Carries a worm and its motor beside the tilt axis of a robot's tool nose. Datum: the tilt axis on a flat chassis face, X along the worm toward the motor, Z off the face.

- Worm axis: Y −30, Z 17. The worm wheel is 48.75 mm across and 8 mm wide, centred at Z 17.
- Worm bearings, angular contact: 16 x 4 mm from X −18.5 to −14.5, and 19 x 5 mm from X 19 to 24. Their play must be adjustable from the free end.
- Gear motor: 32 mm across, face at X 27, boss 18.95 x 2 mm, four M3 threads on a 26 mm circle.
- The nose's bearing has a flange, 35 x 1.5 mm, that stands on the face. A 32 mm shaft flange must pass through.
- The chassis face has three M4 threads for the bracket, 29.5 mm from the tilt axis, at 15°, 90° and 170° from X toward Y.
- Ahead of the tilt axis the chassis wall is at a radius of 46 mm, with bosses in to 36. The cover is at Z 33.5.
- Worm thrust: 533 N either way.
- 60 a year.

The gear mesh depends on two bearing seats in line and at the right distance from the tilt axis. Both are therefore bored in one set-up, in a bracket milled from a block of 6061-T6.

The foot is a 4.5 mm plate, 70 mm across, that clears the bosses by 1 mm. A recess of 35.05 mm fits over the nose bearing's flange and centres the bracket on the tilt axis. The 32.5 mm hole passes the shaft's flange. Three countersunk M4 screws hold it.

A block at X 17.5 to 27 takes the rear bearing, and the motor's boss in the same bore. A lug at X −26 to −14.5 holds the front bearing in a sliding seat, with an M5 thread behind it for the adjuster. Notches in the lug let a driver reach the motor's screws. At them the thrust bends it with 533 × 9.2 / 284 mm³ = 17 MPa, and a little more just above, where the bearing's seat cuts in. One corner of the lug is cut off to clear the 46 mm wall.

CAD program (FreeCAD, mm):

```python
"""Worm bracket."""

import math

import FreeCAD as App
import Part
from FreeCAD import Vector

PAD = 30
WORM_MODULE = 1.25
WORM_D = 15
WORM_WHEEL_TEETH = 36
WORM_CENTRES = (WORM_D + WORM_MODULE * WORM_WHEEL_TEETH) / 2
WORM_X = 47
WORM_HALF = 9
LUG_FRONT, LUG_BACK, LUG_R, BLOCK_FRONT, BLOCK_BACK, BLOCK_W = -26, -14.5, 10, 17.5, 27, 25  # along the worm
LUG_CORNER = (5, 3.5)  # cut off the lug, to clear the body's round end
CUP_T = 2.5
CUP_ROOM = 0.5
ADJUSTER_D = 5
CAP_OUT = 34.5
CAP_BORE = 32.5
FOOT_D = 70
FOOT_SCREW_R = 29.5
FOOT_NOTCH = 11
FOOT_CORNER = 6.5
BEARINGS = {"71800": (10, 19, 5), "718/8": (8, 16, 4 + 1)}
BEARINGS["718/8"] = (8, 16, 4)
BEARING_FLANGE = (35, 1.5)  # of the F6804
OUTER_PRESS, PUSH = 0.012, 0.01  # of a bearing's outer ring: seats M7; the play of a ring that is pushed home by hand


def polar(r, angle):
    return r * math.cos(math.radians(angle)), r * math.sin(math.radians(angle))


def hole(mouth, way, d, depth, lead=0):
    """A hole's shape. At the mouth, `way` points out of the work; lead is the chamfer there."""
    into = way * -1
    shape = Part.makeCylinder(d / 2, depth - lead, mouth + into * lead, into)
    if lead:
        shape = shape.fuse(Part.makeCone(d / 2 + lead, d / 2, lead, mouth, into))
    return shape


BRACKET_POINTS = [polar(FOOT_SCREW_R, angle) for angle in (15, 90, 170)]
TILT_MOTOR_PCD = 26
TILT_MOTOR_POINTS = [polar(TILT_MOTOR_PCD / 2, angle) for angle in range(45, 360, 90)]
WORM_CUP_START = LUG_BACK - BEARINGS["718/8"][2] - CUP_T
CAP_RECESS = BEARING_FLANGE[1]  # the bearing's flange stands on the chassis face, and centres the bracket
CAP_T = CAP_OUT - PAD
WORM_HEIGHT = WORM_X - PAD


def make_foot():
    r = FOOT_D / 2
    right = Vector(BLOCK_BACK, -math.sqrt(r**2 - BLOCK_BACK**2), 0)
    corner = Vector(LUG_FRONT, -math.sqrt(r**2 - LUG_FRONT**2), 0)
    x = LUG_FRONT - FOOT_CORNER
    centre = Vector(x, -math.sqrt((r + FOOT_CORNER)**2 - x**2), 0)
    on_circle = centre * (r / (r + FOOT_CORNER))
    on_side = Vector(LUG_FRONT, centre.y, 0)
    middle = centre + (corner - centre).normalize() * FOOT_CORNER
    sides = Part.makePolygon([
        on_side,
        Vector(LUG_FRONT, -WORM_CENTRES - LUG_R, 0),
        Vector(WORM_HALF, -WORM_CENTRES - LUG_R, 0),
        Vector(BLOCK_FRONT, -WORM_CENTRES - BLOCK_W / 2, 0),
        Vector(BLOCK_BACK, -WORM_CENTRES - BLOCK_W / 2, 0),
        right,
    ])
    outline = Part.Wire([
        Part.Arc(right, Vector(0, r, 0), on_circle).toShape(),
        Part.Arc(on_circle, middle, on_side).toShape(),
    ] + sides.Edges)
    foot = Part.Face(outline).extrude(Vector(0, 0, CAP_T))

    # room for the gearbox
    top = FOOT_NOTCH + FOOT_CORNER - WORM_CENTRES
    notch = Part.makeBox(FOOT_D, FOOT_D, CAP_T, Vector(BLOCK_BACK, top - FOOT_D, 0))
    at = Vector(BLOCK_BACK, top, CAP_T / 2)
    notch = notch.makeFillet(FOOT_CORNER, [e for e in notch.Edges if (e.CenterOfMass - at).Length < 1e-3])
    foot = foot.cut(notch)

    foot = foot.cut(Part.makeCylinder(CAP_BORE / 2, CAP_T))
    return foot.cut(Part.makeCylinder((BEARING_FLANGE[0] + 0.05) / 2, CAP_RECESS))


def make_lug():
    """Lug for the front bearing, notched for the driver."""
    def at(y, z):
        return Vector(LUG_FRONT, y - WORM_CENTRES, z + WORM_HEIGHT)

    r = 5.5 / 2
    y, z = polar(TILT_MOTOR_PCD / 2, 45)
    left = Part.makePolygon([at(-LUG_R, -WORM_HEIGHT), at(-LUG_R, -z - r), at(-y, -z - r)])
    left_top = Part.makePolygon([at(-y, -z + r), at(-LUG_R, -z + r), at(-LUG_R, 0)])
    right_top = Part.makePolygon([at(LUG_R, 0), at(LUG_R, -z + r), at(y, -z + r)])
    right = Part.makePolygon([at(y, -z - r), at(LUG_R, -z - r), at(LUG_R, -WORM_HEIGHT), at(-LUG_R, -WORM_HEIGHT)])
    outline = Part.Wire(
        left.Edges
        + [Part.Arc(at(-y, -z - r), at(-y + r, -z), at(-y, -z + r)).toShape()]
        + left_top.Edges
        + [Part.Arc(at(-LUG_R, 0), at(0, LUG_R), at(LUG_R, 0)).toShape()]
        + right_top.Edges
        + [Part.Arc(at(y, -z + r), at(y - r, -z), at(y, -z - r)).toShape()]
        + right.Edges
    )
    return Part.Face(outline).extrude(Vector(LUG_BACK - LUG_FRONT, 0, 0))


def make_worm_bracket():
    # block for the rear bearing and the motor
    block = Part.makeBox(BLOCK_BACK - BLOCK_FRONT, BLOCK_W, WORM_HEIGHT + BLOCK_W / 2,
                         Vector(BLOCK_FRONT, -WORM_CENTRES - BLOCK_W / 2, 0))
    bracket = make_foot().fuse(block).fuse(make_lug()).removeSplitter()

    corner = Vector(LUG_FRONT, -WORM_CENTRES - LUG_R, 0)
    triangle = Part.makePolygon([corner, corner + Vector(LUG_CORNER[0], 0, 0), corner + Vector(0, LUG_CORNER[1], 0), corner])
    bracket = bracket.cut(Part.Face(triangle).extrude(Vector(0, 0, WORM_HEIGHT + LUG_R)))

    front, back, up = Vector(-1, 0, 0), Vector(1, 0, 0), Vector(0, 0, 1)
    block_t = BLOCK_BACK - BLOCK_FRONT
    holes = [
        # rear seat
        hole(Vector(BLOCK_BACK, -WORM_CENTRES, WORM_HEIGHT), back, BEARINGS["71800"][1] - OUTER_PRESS, block_t, 0.4),
        # front seat
        hole(Vector(LUG_BACK, -WORM_CENTRES, WORM_HEIGHT), back, BEARINGS["718/8"][1] + PUSH,
             LUG_BACK - WORM_CUP_START + CUP_ROOM, 0.3),
        # adjuster
        hole(Vector(LUG_FRONT, -WORM_CENTRES, WORM_HEIGHT), front, ADJUSTER_D, WORM_CUP_START - CUP_ROOM - LUG_FRONT),
    ]
    # countersunk for M4 screws
    holes += [hole(Vector(x, y, CAP_T), up, 4.5, CAP_T, 1.12 * 4 - 4.5 / 2) for x, y in BRACKET_POINTS]
    holes += [hole(Vector(BLOCK_BACK, x - WORM_CENTRES, y + WORM_HEIGHT), back, 3.4, block_t) for x, y in TILT_MOTOR_POINTS]
    for h in holes:
        bracket = bracket.cut(h)
    return bracket.removeSplitter()


result = make_worm_bracket()
Part.show(result)
```
